- Closes the open left end of a sewing machine's head, where the needle drive runs, against fingers and dust.
- Seats on the head's flat end face. Datum: the upper front M4 tapped hole, 12 mm deep. The others lie 85 mm behind it, and 84 mm behind and 111 mm below it.
- The head's outline runs from 8 mm in front of the datum to 93 mm behind, and from 20.5 mm above to 148 mm below. From 94 mm down, its front slopes to the rear. It is open below at this end; past the needle it reaches 8 mm lower.
- A groove 3.5 mm deep crosses the front 33 mm below the datum; from 73 to 76 mm below, the front steps back 2 mm. Both should carry on across the cover.
- Gears inside reach up to 2 mm out past the seat.
- It may stand out 67 mm at most, to the end of the bed.
- No load but handling; oil mist inside.
- 2,000 a year.

The shape is a shallow shell with a groove and a step in its front, and no load to speak of. Die-cast aluminium forms all that in one shot, and 2,000 a year keep a die in use. The wall is about 3 mm, and 1.6 mm between the screws' wells and the hollow, which die-cast aluminium still fills.

The shell is 41 mm deep, well clear of the gears. Its section follows the head's front, rear and sloping chin, so the groove and the step run on from the casting. The step falls from 73 to 76 mm below the datum, like the head's: with a gentler one, from 66 to 74 mm, the head would stand up to 1.8 mm proud at the seam. Its bends, of 8 mm radius above and 3 mm below, keep cover and head within 0.6 mm of each other there. Round the closed end the step spreads to 8 mm high, so that the corner's 4 mm rounding can follow it. The shell's lower edge lies 156 mm below the datum, level with the head past the needle. The sides have 1 degree of draft toward the closed end.

Three bosses reach from the rim to the outer skin and bear on the head at the screws, so tightening does not bend the shell. Each has a well for the screw's head, 8.2 mm wide at its floor and wider toward the mouth, so that the core draws. The floor is 4 mm thick; an M4 x 12 screw then has 8 mm of thread in the iron.

The model, in FreeCAD:

```python
"""Face cover, in the sewing machine's coordinates: x from the left end of the bed, y from its centre line to the rear, z up from its face.

The mouth of the datum hole is at (67, -38, 408); the cover's closed end points to -x.
"""

import FreeCAD as App
import Part
from FreeCAD import Vector
import math

CLEAR = {1.6: 1.8, 2: 2.4, 3: 3.4, 4: 4.5, 5: 5.5, 6: 6.6, 8: 9}
DRAFT = 1
LUG_ROOT = 2
HEAD_LEFT = 67
HEAD_TOP = 428.5
HEAD_BOTTOM = 252
HEAD_FRONT = -46
HEAD_FACE = -44
HEAD_REAR = 55
HEAD_KNEE = 314
CHIN_Y = -28
FACE_LEFT, FACE_SEAT, FACE_WALL, FACE_GROOVE, FACE_STEP = 26, 63, 3, 374.5, 333.5  # the face cover
FACE_SCREWS = [(-38, 408), (47, 408), (46, 297)]


def outline(points, axis, at, inset=0):
    """A closed wire across x (y, z) or across y (x, z), its corners rounded and its sides moved in by inset."""
    def put(p):
        return Vector(at, p.x, p.y) if axis == "x" else Vector(p.x, at, p.y)

    corners = [Vector(p[0], p[1], 0) for p in points]
    count = len(corners)
    sense = math.copysign(1, sum(corners[i - 1].cross(corners[i]).z for i in range(count)))
    bends = []
    for i, p in enumerate(corners):
        d1 = (p - corners[i - 1]).normalize()
        d2 = (corners[(i + 1) % count] - p).normalize()
        n1 = Vector(0, 0, sense).cross(d1)
        n2 = Vector(0, 0, sense).cross(d2)
        corner = p + (n1 + n2) * (inset / (1 + n1.dot(n2)))
        if len(points[i]) > 2:
            convex = d1.cross(d2).z * sense > 0
            radius = points[i][2] - inset if convex else points[i][2] + inset
            half = d1.getAngle(d2) / 2
            reach = radius * math.tan(half)
            middle = corner + (d2 - d1).normalize() * (radius / math.cos(half) - radius)
            bends.append((put(corner - d1 * reach), put(middle), put(corner + d2 * reach)))
        else:
            bends.append((put(corner), None, put(corner)))

    edges = []
    for i, (start, middle, end) in enumerate(bends):
        if middle is not None:
            edges.append(Part.Arc(start, middle, end).toShape())
        edges.append(Part.LineSegment(end, bends[(i + 1) % count][0]).toShape())
    return Part.Wire(edges)


def blend(shape, first, second, radius, limit):
    """Rounds the edges where the surfaces of two solids meet, as far as they reach below x = limit."""
    picked = []
    for edge in shape.Edges:
        if edge.BoundBox.XMin < limit:
            middle = Part.Vertex(edge.valueAt((edge.FirstParameter + edge.LastParameter) / 2))
            if all(solid.Shells[0].distToShape(middle)[0] < 0.01 for solid in (first, second)):
                picked.append(edge)
    return shape.makeFillet(radius, picked)


def turned(profile):
    """Revolves an outline of (radius, z) about z."""
    return Part.Face(outline(profile, "y", 0)).revolve(Vector(0, 0, 0), Vector(0, 0, 1), 360)


def face_cover_shape(wall):
    """Its outside or, a wall further in, its hollow; the head's groove and step run round it."""
    left, face, groove, step = FACE_LEFT + wall, HEAD_FRONT + wall, FACE_GROOVE, FACE_STEP
    side = [(face, 440), (face, groove + 7.5, 8), (face + 4, groove, 7), (face, groove - 7.5, 8), (face, step + 1.5, 8),
            (HEAD_FACE + wall, step - 1.5, 3), (HEAD_FACE + wall, HEAD_KNEE, 12),  # the step meets the head's
            (CHIN_Y + wall, HEAD_BOTTOM + wall, 5 - wall), (42 - wall, HEAD_BOTTOM + wall, 5 - wall),
            (HEAD_REAR - wall, 300, 12), (HEAD_REAR - wall, 440)]
    start, end = HEAD_LEFT + wall, 20
    inset = (start - end) * math.tan(math.radians(DRAFT))
    body = Part.makeLoft([outline(side, "x", start), outline(side, "x", end, inset)], True, True)

    front = [(80, 230), (72 + wall, 230), (left + 4.5, HEAD_KNEE + 3, 12), (left + 3.5, step - 4, 10), (left + 1.5, step + 4, 10),  # gentler here, so that the corner's rounding can follow
             (left + 1, groove - 7.5, 10), (left + 3.2, groove, 10), (left + 0.5, groove + 7.5, 10),
             (left, HEAD_TOP - 5 - wall, 6 - wall), (80, HEAD_TOP - wall)]
    prism = Part.Face(outline(front, "y", -50)).extrude(Vector(0, 110, 0))
    return blend(body.common(prism), body, prism, LUG_ROOT if wall else 4, HEAD_LEFT - 1)


def screw_boss(y, z):
    """A boss with a round inner end that runs out through the wall; it widens from x = 80 to x = 20."""
    wires = []
    for x in (80, 20):
        radius = 10.5 / 2 + (80 - x) * math.tan(math.radians(1.6))
        low, high = Vector(x, y, z - radius), Vector(x, y, z + radius)
        tip = Vector(x, y - math.copysign(radius, y), z)
        out_high, out_low = Vector(x, 1.3 * y, z + radius), Vector(x, 1.3 * y, z - radius)
        wires.append(Part.Wire([
            Part.Arc(low, tip, high).toShape(),
            Part.LineSegment(high, out_high).toShape(),
            Part.LineSegment(out_high, out_low).toShape(),
            Part.LineSegment(out_low, low).toShape(),
        ]))
    return Part.makeLoft(wires, True, True)


cover = face_cover_shape(0)

# the hollow, less the screws' bosses
hollow = face_cover_shape(FACE_WALL)
for y, z in FACE_SCREWS:
    boss = screw_boss(y, z)
    hollow = blend(hollow.cut(boss), hollow, boss, 1, HEAD_LEFT)
cover = cover.cut(hollow)

for y, z in FACE_SCREWS:
    hole = turned([(0, -5), (CLEAR[4] / 2, -5), (2.5, 0), (4.1, 0, 0.5), (5.3, 42), (0, 42)])
    hole.Placement = App.Placement(Vector(FACE_SEAT, y, z), App.Rotation(Vector(0, 0, 1), Vector(-1, 0, 0)))
    cover = cover.cut(hole)

result = cover.removeSplitter()
Part.show(result)
```
